The wire feeder of a welding robot rides on two sheet legs, and this part bridges them. Yearly need: 1,500.

Work from the front end of the legs' top edges, u positive forward, v across, both in the sloping plane of the legs' lips. Each lip is drilled for M6 at u = -128 and -36, v = ±57, and can be reached from below. The feeder's foot is fixed from above by four M6 screws at u = -140 and -14, v = 2 and 32. A 6 mm insulating pad lies under the foot, and those screws are insulated from the feeder, so they may touch your part. They reach 8.4 mm below the pad. Leads lie between the legs, so a nut there would be hard to hold.

Count on 100 N straight down, feeder and wire pull included. The arm moves fast, and spatter falls on everything.

Strength isn't the question here. Even with all 100 N in the middle of the 114 mm between the legs' screws, the moment is 2.9 N m. On the 92 mm of plate between the screw rows, 6 mm thick, that is about 5 MPa.

The threads settle the thickness. A nut under the feeder would be hard to hold, so its four M6 screws go into the plate itself. In 6 mm they find six turns of thread, as deep as the screw is thick; 4 mm would leave four.

Plain S235 plate is enough. It is laser cut to 215 × 140 mm with 8 mm corners, tumbled, tapped and powder coated. The width covers both lips. Four 6.6 mm holes over the lips take through screws, whose nuts are reached from below. The plate runs on behind the legs.

The part in CadQuery (millimetres):

```python
"""Feeder plate."""

import cadquery as cq

CLEAR = {3: 3.4, 4: 4.5, 5: 5.5, 6: 6.6, 8: 9, 10: 11, 16: 18}


def grid(us, vs):
    return [(u, v) for u in us for v in vs]


FEEDER_PLATE_T = 6
FEEDER_PLATE = (-216, -1, -70, 70, 8)
FEEDER_SPOTS, PLATE_SPOTS = grid((-140, -14), (2, 32)), grid((-128, -36), (-57, 57))


def plate(outline, thickness, *holes):
    """Holes are given as (spots, diameter)."""
    u0, u1, v0, v1, r = outline
    piece = (
        cq.Workplane("XY")
        .center((u0 + u1) / 2, (v0 + v1) / 2)
        .rect(u1 - u0, v1 - v0)
        .extrude(thickness)
        .edges("|Z")
        .fillet(r)
    )
    for spots, d in holes:
        piece = piece.faces(">Z").workplane(origin=(0, 0, 0)).pushPoints(spots).hole(d)
    return piece


result = plate(FEEDER_PLATE, FEEDER_PLATE_T, (PLATE_SPOTS, CLEAR[6]), (FEEDER_SPOTS, 6))
```
